Two battery sockets sit in a 3 mm panel at the rim of a drone's hub, and this post carries that panel between the two hub plates. We need 200 a year.

Take the axis of the plate screws as datum, x outward. The plates are 64 mm apart, and each has one 5.5 mm hole on the axis, for an M5 x 14 screw below and a standoff's M5 stud, 10 long, above; the plates are 3 mm thick. The panel's back must stand at x = 14, flush with the plates' edges. The panel is 116 wide and 70 high, centred on the post, so it bears on both edges. It has two holes for M5 x 10 screws on the post's centre line, 9 above and 9 below mid-height. Its sockets lie 31 to each side, with back nuts that reach in to 19 from the centre line.

A plug may be pushed or pulled by hand with 150 N. Expect rain and vibration.

A round post would give the panel only a line to rest on, so this one is a rectangular block, milled from 6061-T6 bar: 20 deep, 12 wide and 64 high. It runs from x = -6 to 14, so its front face is the panel's seat. With 12 mm of width it stays 13 mm clear of the socket nuts.

A plug pulled with 150 N, 31 mm off centre, twists the panel with 4.7 N m. The panel then pries about the block's edge, 6 mm from the screws, which with the pull itself puts at most about 930 N on two M5 screws together. Both end screws lie on one axis, so by themselves they would keep the block from turning only by friction. The panel stops it: it bears on the plates' edges more than 50 mm from the centre, where less than 100 N takes up the twist.

Each end has an M5 thread 13 deep, for at most 11 mm of screw past the plate. The front threads are 9 deep for 7 mm of screw. The end drillings stop 16.6 mm from mid-height, so they miss the front holes by 5 mm. Anodising keeps out the weather.

The model, in build123d:

```python
"""Panel post."""

from build123d import *

PITCH = {3: 0.5, 4: 0.7, 5: 0.8, 6: 1.0, 10: 1.5}
PLATE_GAP = 64
PLATE_FLAT = 260
PLATE_Z = PLATE_GAP / 2
POST_R = 246
POST_THREAD = 13
PANEL_POST_W, PANEL_POST_T, PANEL_SCREW_Z, PANEL_THREAD = 20, 12, 9, 9


def facing(point, normal):
    return Plane(point, z_dir=normal).location


def tapped_hole(d, depth):
    """A blind thread at the current locations; its core is drilled three pitches deeper."""
    Hole(d / 2, depth)
    Hole((d - PITCH[d]) / 2, depth + 3 * PITCH[d])


face = PLATE_FLAT - POST_R
with BuildPart() as post:
    with Locations((face - PANEL_POST_W / 2, 0, 0)):
        Box(PANEL_POST_W, PANEL_POST_T, PLATE_GAP)
    with Locations(*(facing((0, 0, s * PLATE_Z), (0, 0, s)) for s in (1, -1))):
        tapped_hole(5, POST_THREAD)
    with Locations(*(facing((face, 0, s * PANEL_SCREW_Z), (1, 0, 0)) for s in (1, -1))):
        tapped_hole(5, PANEL_THREAD)

result = post.part
```
